The core of a driven wheel joins a bought tyre to its bearings and its drive, on an indoor carrier: 400 a year, up to 1.9 kN on the wheel and 66 N m of peak torque. Measured outwards from the tyre's inner face, the tyre's steel band is 40 mm wide, 99.91 mm in bore and 106 mm outside. Two ball bearings, 68 mm outside and 12 mm wide, start at 3 mm, with a 7.4 mm spacer ring after them. A drive disc, 95.6 mm across and 6 mm thick, seats at 34.5 mm with six M5 screws on an 82 mm circle, and holds the spacer. On the inner side a fixed flange of 84 mm diameter comes to within 2 mm of the tyre's inner face.

Tyre and bearings must run true to each other, so both seats are turned in one chucking, from C45. The outside is 100 mm, which gives the band 0.09 mm of interference. Even at 0.04 mm I estimate a grip of 300 N m, well above 66, so the tyre needs no key.

A shoulder of 106 mm, 2.5 mm thick, stops the band as it's pressed on from outside. The shoulder reaches past the face of the fixed flange, so it's bored to 90 mm and clears the flange by 3 mm all round.

Inside, a 3 mm lip with a 62 mm hole backs the first bearing. The seat is 67.98 mm, a light press. The outer end has a recess 96 mm wide and 5.5 mm deep, whose floor at 34.5 mm takes the drive disc. Six M5 threads, 12 mm deep, sit in the 16 mm thick wall between bearing and tyre. The core is blackened.

The part in build123d (millimetres):

```python
"""Wheel core."""

from math import cos, radians, sin
from build123d import *

PITCH = {3: 0.5, 4: 0.7, 5: 0.8, 6: 1, 8: 1.25}
LEAD_IN = 0.5
CORE_THREAD = (5, 12)
WHEEL_W = 40
CORE_D, CORE_LIP_D, CORE_LIP, CORE_RECESS_D, CORE_RECESS = 100, 62, 3, 96, 5.5
BAND_T = 3
CORE_SHOULDER = 2.5
CORE_RELIEF_D = 90
BAND_D = CORE_D + 2 * BAND_T
FLANGE_PCD = 82
CORE_FLOOR = WHEEL_W - CORE_RECESS
HUB_BEARING = (45, 68, 12)  # 6909
UP = (0, 0, 1)
DOWN = (0, 0, -1)
REAR = (1, 0, 0)
CUT = Mode.SUBTRACT


def polar(r, angle, centre=(0, 0)):
    return centre[0] + r * cos(radians(angle)), centre[1] + r * sin(radians(angle))


def circle(pcd, count, start=0, centre=(0, 0)):
    return [polar(pcd / 2, start + 360 * k / count, centre) for k in range(count)]


def at(point, way=UP, x_dir=None):
    """A place at point whose z points along way."""
    return Location(Plane(point, x_dir=x_dir or (REAR if abs(way[0]) < 0.5 else (0, 1, 0)), z_dir=way))


FLANGE_SCREWS = circle(FLANGE_PCD, 6)


def peg(d, length, start, way, mode=Mode.ADD):
    with Locations(at(start, way)):
        Cylinder(d / 2, length, align=(Align.CENTER, Align.CENTER, Align.MIN), mode=mode)


def half_section(points):
    """The half section of a round piece, from (diameter, z) corners."""
    with BuildSketch(Plane.XZ) as sketch:
        Polygon(*[(d / 2, z) for d, z in points], align=None)
    return sketch.sketch


def turn(points, mode=Mode.ADD):
    revolve(half_section(points), Axis.Z, mode=mode)


def blind(d, depth, start, way):
    """A drilled hole that ends in the drill's point."""
    peg(d, depth, start, way, CUT)
    with Locations(at(Vector(start) + Vector(way) * depth, way)):
        Cone(d / 2, 0, 0.3 * d, align=(Align.CENTER, Align.CENTER, Align.MIN), mode=CUT)


def tapped(m, depth, start, way):
    """A blind thread, drilled three pitches deeper."""
    peg(m, depth, start, way, CUT)
    blind(m - PITCH[m], depth + 3 * PITCH[m], start, way)


c, seat_d, floor = LEAD_IN, HUB_BEARING[1] - 0.02, CORE_FLOOR
with BuildPart() as part:
    turn([(CORE_LIP_D, 0), (CORE_RELIEF_D, 0), (CORE_RELIEF_D, -CORE_SHOULDER), (BAND_D, -CORE_SHOULDER), (BAND_D, 0), (CORE_D, 0),
          (CORE_D, WHEEL_W - c), (CORE_D - 2 * c, WHEEL_W), (CORE_RECESS_D + 2 * c, WHEEL_W), (CORE_RECESS_D, WHEEL_W - c), (CORE_RECESS_D, floor),
          (seat_d + 2 * c, floor), (seat_d, floor - c), (seat_d, CORE_LIP), (CORE_LIP_D, CORE_LIP)])
    for x, y in FLANGE_SCREWS:
        tapped(*CORE_THREAD, (x, y, floor), DOWN)

result = part.part
```
